- Job: half of the foot of a small desktop robot arm. Two of these stand back to back on a bench, joined through their backs.
- Datum: the plane where the backs meet, and the middle of the length.
- On top, 31.5 mm from the datum plane and at mid-length, a servo bracket is fixed by four M3 screws on a 14 mm circle. Its foot is 42 mm long and 26 mm wide.
- Underneath, the piece is screwed or clamped to the bench. A clamp or a driver must get at it.
- Room: the two together within 110 × 110 mm; top face no more than 35 mm above the bench.
- Load: 1.8 N m of tilting in any direction, at the bracket.
- Dry indoor use, handled by children.
- 20,000 a year.

The piece needs a flat top, a flat foot and a flat back, and a channel folded from one sheet gives all three. It is 90 mm long, 43 mm deep and 29.5 mm high, so a pair covers 90 × 86 mm.

I use 2 mm 5052-H32, which takes a 2 mm inside radius. If only half the upper bend shares the tilting load, the stress is 1800/(45 × 2²/6) = 60 MPa, well under yield.

At 20,000 a year it is stamped, with both flanges folded at one station. Top and bottom flanges carry the same three hole patterns, 34.5 mm apart. The outer 8 mm bores lie in line, so a driver passes through the top flange to a bench screw with a washer in the lower one. The open side also lets a clamp reach the lower flange. The back has three patterns for the joining screws. The free corners are rounded to 5 mm for hands.

The part in FreeCAD (millimetres):

```python
"""Base channel."""

import FreeCAD as App
import Part
from FreeCAD import Vector

SHEET = 2
BEND_R = 2  # inside radius, the least that the alloy bears
SCREW_HOLE = 3.2
PATTERN_D = 14  # the servo horn pattern: four M3 on this circle round a centre hole
PATTERN_BORE = 8
CHANNEL_L = 90
CHANNEL_H = 29.5
CHANNEL_W = 43
CHANNEL_CORNER_R = 5
CHANNEL_PITCH = 34.5  # between its three patterns
FLANGE_ROW = 31.5  # from the web's back to the flanges' patterns
FLANGE_HOLE = (13.5, 38.5)


def horn_pattern(depth):
    """A centre hole and four screw holes, from the origin up along Z."""
    r = PATTERN_D / 2
    holes = [Part.makeCylinder(PATTERN_BORE / 2, depth)]
    for x, y in [(r, 0), (0, r), (-r, 0), (0, -r)]:
        holes.append(Part.makeCylinder(SCREW_HOLE / 2, depth, Vector(x, y, 0)))
    return Part.makeCompound(holes)


def rounded_block(inset, r):
    """The channel's envelope, inset from its web and flanges, with its two bends rounded."""
    block = Part.makeBox(CHANNEL_L, CHANNEL_W - inset, CHANNEL_H - 2 * inset,
                         Vector(-CHANNEL_L / 2, inset, inset))
    bends = [e for e in block.Edges
             if abs(e.CenterOfMass.y - inset) < 1e-6 and abs(e.Length - CHANNEL_L) < 1e-6]
    return block.makeFillet(r, bends)


channel = rounded_block(0, BEND_R + SHEET).cut(rounded_block(SHEET, BEND_R))
corners = [e for e in channel.Edges
           if abs(e.CenterOfMass.y - CHANNEL_W) < 1e-6 and abs(e.Length - SHEET) < 1e-6]
channel = channel.makeFillet(CHANNEL_CORNER_R, corners)

holes = []
for x in (-CHANNEL_PITCH, 0, CHANNEL_PITCH):
    # through both flanges
    holes += horn_pattern(CHANNEL_H).translated(Vector(x, FLANGE_ROW, 0)).Solids
    # through the web
    web_pattern = horn_pattern(SHEET).rotated(Vector(0, 0, 0), Vector(1, 0, 0), -90)
    holes += web_pattern.translated(Vector(x, 0, CHANNEL_H / 2)).Solids
for x in (-FLANGE_HOLE[0], FLANGE_HOLE[0]):
    holes.append(Part.makeCylinder(SCREW_HOLE / 2, CHANNEL_H, Vector(x, FLANGE_HOLE[1], 0)))

result = channel.cut(holes).removeSplitter()
Part.show(result)
```
